We need the rim of a driven, steered wheel for a 300 kg robot that works on packed sand and concrete. Four a year.

The axle runs 160 above the floor. An aluminium ring, 307.6 outside and 10 thick, is welded into the rim near mid-width and brings in the drive's torque, 90 N m at its peak. The 307.6 is nominal: the ring is cut to suit the rim's bore as measured. The drive and its sprung arm reach into the rim from one side. Their farthest corner passes 145 from the axle, and the arm's upright part starts 200 from mid-width.

Each wheel carries up to 850 N. On sand the track should be at least 240 wide. The wheel also turns on the spot with its brake on; at friction 0.6 that may take 45 N m at most.

Customers will want to bolt on grousers for loose ground: flat-footed bars with two M6 bolts each, in two rows.

A drum open at one side lets the drive sit inside, so I saw the rim from aluminium tube, 320 outside with a 6 mm wall. Its bore of 308 takes the ring with 0.2 all round and clears the arm by 9. The alloy is 6061-T6, which welds to the ring.

Width is a balance. Turning on the spot takes 0.6 × 850 × width / 4. At 260 that is 33 N m, inside the 45, and the track is wide enough for sand. The rim ends 130 from its middle, 70 short of the arm.

For the grousers there are two rows of sixteen flat seats, 76 x 26, milled 2 deep, each with two 6.6 holes 28 apart. A flat foot would rock on the bare curve. About 4 of wall remains under a seat. One milling program cuts a pair of seats, one in each row, and the rim is indexed for the next.

The part in FreeCAD (millimetres):

```python
"""Wheel rim. Two rows of shallow seats, each with two holes for a grouser."""

import FreeCAD as App
import Part
from FreeCAD import Vector

PX = Vector(1, 0, 0)
PZ = Vector(0, 0, 1)
BOTH = (1, -1)
CLEAR = {3: 3.4, 4: 4.5, 5: 5.5, 6: 6.6, 8: 9, 10: 11}


def ring(shapes, count):
    """Copies of the shapes, turned evenly about the wheel axis."""
    return [s.rotated(Vector(0, 0, 0), PZ, 360 * i / count) for i in range(count) for s in shapes]


WHEEL_D = 320
WHEEL_W = 260
RIM_T = 6
TREAD_ROWS, TREAD_Y, TREAD_L, TREAD_W, TREAD_R, TREAD_DEPTH, TREAD_HOLES = 16, 62, 76, 26, 7, 2, 14


def rod(d, z0, z1):
    return Part.makeCylinder(d / 2, z1 - z0, Vector(0, 0, z0))


rim = rod(WHEEL_D, -WHEEL_W / 2, WHEEL_W / 2)
rim = rim.cut(rod(WHEEL_D - 2 * RIM_T, -WHEEL_W / 2, WHEEL_W / 2))

seat_r = WHEEL_D / 2 - TREAD_DEPTH
seats = []
for a in BOTH:
    seat = Part.makeBox(
        2 * TREAD_DEPTH, TREAD_W, TREAD_L,
        Vector(seat_r, -TREAD_W / 2, a * TREAD_Y - TREAD_L / 2),
    )
    corners = [e for e in seat.Edges if abs(e.Length - 2 * TREAD_DEPTH) < 1e-6]
    seats.append(seat.makeFillet(TREAD_R, corners))
rim = rim.cut(ring(seats, TREAD_ROWS))

holes = [
    Part.makeCylinder(
        CLEAR[6] / 2, RIM_T + TREAD_DEPTH,
        Vector(seat_r - RIM_T, 0, a * TREAD_Y + b * TREAD_HOLES), PX,
    )
    for a in BOTH for b in BOTH
]
rim = rim.cut(ring(holes, TREAD_ROWS))

result = rim
Part.show(result)
```
